We need a mounting block that lets several makes of small desk arm stand on one acrylic plate. Take the block's centre as datum, y to the rear.

The arms' feet bring four patterns:
- snap pins, 5 × 5 at 8 mm pitch, centred at (0, 4): body 4.8, a collar 0.8 thick, and a lip that opens behind a 6.3 mm land; collar and lip need 6.2 mm diameter
- 5 mm pegs on 44 × 44, centred at (0, 4)
- M3 screws on 80 × 94, centred at (0, 0)
- M4 screws on 130 × 96, centred at (0, 0)

Below, the plate offers M4 threads on 100 × 72, centred at (0, 0). Nothing may stand above the top face. The plate's front edge is at y −57.5; there is room to y 75 and x ±100. An arm weighs 13 N with its load and reaches up to 280 mm. Dry indoor use, 2,000 a year.

Snap pins go in and out many times, so the block wants a tough, slippery plastic that also takes threads. Acetal does both, and it mills cleanly from sheet in two set-ups, top and underside.

The pins set the thickness: 0.8 mm for the collar and 6.3 mm of land leave 0.9 mm for the lip in an 8 mm sheet. Each pin hole is therefore 4.8 mm, opened to 6.2 mm at both ends. The outline, 150 × 115 mm, leaves 7.5 to 8 mm between the outermost M4 holes and the edges.

The M4 holes for the arm are tapped straight into the acetal. The M3 holes are 4 mm, for brass inserts. Countersinks of 9 mm bring the block's own screw heads level with the top. With all 13 N at 280 mm the moment is 3.6 N m. Across the 72 mm screw spacing that is 51 N, or 25 N a screw.

CAD program (FreeCAD, mm):

```python
"""Arm base."""

import FreeCAD as App
import Part
from FreeCAD import Vector

BASE_W, BASE_D, BASE_T, BASE_R, BASE_EDGE = 150, 115, 8, 3, 0.5
PIN_D, PIN_PITCH, PIN_LAND, PIN_RELIEF_D, PIN_COLLAR = 4.8, 8, 6.3, 6.2, 0.8  # toy-brick (Technic) pins: the collar sinks in ahead of the land, the lip snaps out behind it
PIN_ROWS, PIN_FIELD_Y, HOLE_LEAD = 5, 4, 0.3
PEG_D, PEG_GRID = 5, (44, 44)
BASE_SCREW_GRID, BASE_INSERT_GRID, BASE_TAP_GRID = (100, 72), (80, 94), (130, 96)
M4_CLEAR = 4.5
M4_SINK = 9
INSERT_WALL = 0.5


def grid(pitch, middle=(0, 0)):
    """The four corners of a rectangular pattern."""
    return [(middle[0] + i * pitch[0] / 2, middle[1] + j * pitch[1] / 2) for i in (-1, 1) for j in (-1, 1)]


def row(count, pitch):
    return [(k - (count - 1) / 2) * pitch for k in range(count)]


def tile(length, width, radius, thickness):
    sheet = Part.makeBox(length, width, thickness, Vector(-length / 2, -width / 2, 0))
    corners = [e for e in sheet.Edges if abs(e.CenterOfMass.z - thickness / 2) < 0.01]
    return sheet.makeFillet(radius, corners)


def hole(x, y, radius):
    return Part.makeCylinder(radius, BASE_T + 2, Vector(x, y, -1))


def sink(x, y, radius, sink_radius):
    """A 90 degree countersink in the top face."""
    depth = sink_radius - radius
    return Part.makeCone(radius, sink_radius, depth, Vector(x, y, BASE_T - depth))


PIN_HOLES = [(x, PIN_FIELD_Y + y) for x in row(PIN_ROWS, PIN_PITCH) for y in row(PIN_ROWS, PIN_PITCH)]

base = tile(BASE_W, BASE_D, BASE_R, BASE_T)
base = base.makeChamfer(BASE_EDGE, [e for e in base.Edges if e.CenterOfMass.z > BASE_T - 0.01])

cuts = []
for x, y in PIN_HOLES:
    cuts.append(hole(x, y, PIN_D / 2))
    cuts.append(Part.makeCylinder(PIN_RELIEF_D / 2, PIN_COLLAR, Vector(x, y, BASE_T - PIN_COLLAR)))
for x, y in grid(PEG_GRID, (0, PIN_FIELD_Y)):
    cuts.append(hole(x, y, PEG_D / 2))
    cuts.append(sink(x, y, PEG_D / 2, PEG_D / 2 + HOLE_LEAD))
for x, y in grid(BASE_SCREW_GRID):
    cuts.append(hole(x, y, M4_CLEAR / 2))
    cuts.append(sink(x, y, M4_CLEAR / 2, M4_SINK / 2))
for x, y in grid(BASE_INSERT_GRID):  # M3 inserts for the arm's foot
    cuts.append(hole(x, y, 3 / 2 + INSERT_WALL))
    cuts.append(sink(x, y, 3 / 2 + INSERT_WALL, 3 / 2 + INSERT_WALL + HOLE_LEAD))
for x, y in grid(BASE_TAP_GRID):
    cuts.append(hole(x, y, 4 / 2))  # tapped M4
for x, y in PIN_HOLES:
    cuts.append(Part.makeCylinder(PIN_RELIEF_D / 2, BASE_T - PIN_COLLAR - PIN_LAND, Vector(x, y, 0)))  # room for the pins' lips

result = base.cut(cuts).removeSplitter()
Part.show(result)
```
